The suspension hook of a hoist hangs on an axle between two frame plates. It must stay in the middle, over the load chain, and not rub on the plates. One spacer on each side keeps it there.
- Axle: 15.85 mm diameter. The spacer slides over it.
- The plates' inner faces are 48 mm apart, and the hook is 34 mm wide.
- Total side play of hook and spacers: 0.5 to 1.5 mm.
- A fixed pin leaves a radius of 21 mm free round the axle.
- The hook's pull goes into the axle, so the spacer feels only light side forces as the hook swings.
- Damp workshop air.
- Quantity: 6,000 a year, two per hoist.

Each side has (48 - 34) / 2 = 7 mm. A plain ring 6.5 mm long on each side leaves 1 mm of play in all, so the hook can stray only 0.5 mm from the middle.

The bore is 16.2 mm, 0.35 over the axle, so the ring drops into line while the axle is pushed through. The outside is 20 mm. That leaves a wall of 1.9 mm, enough for light side forces, and stays far inside the free radius.

With no load to carry, the steel can be chosen for quick turning: 11SMnPb30 bar, drilled and parted off, then tumbled and zinc plated against the damp. Both ends are the same, so it can't be fitted the wrong way round.

CAD program (CadQuery, mm):

```python
"""Hook spacer."""

import cadquery as cq

HOOK_SPACER = (20, 16.2, 6.5)  # a ring is its outside, bore and length

outside, bore, length = HOOK_SPACER

result = cq.Workplane("XY").circle(outside / 2).circle(bore / 2).extrude(length)
```
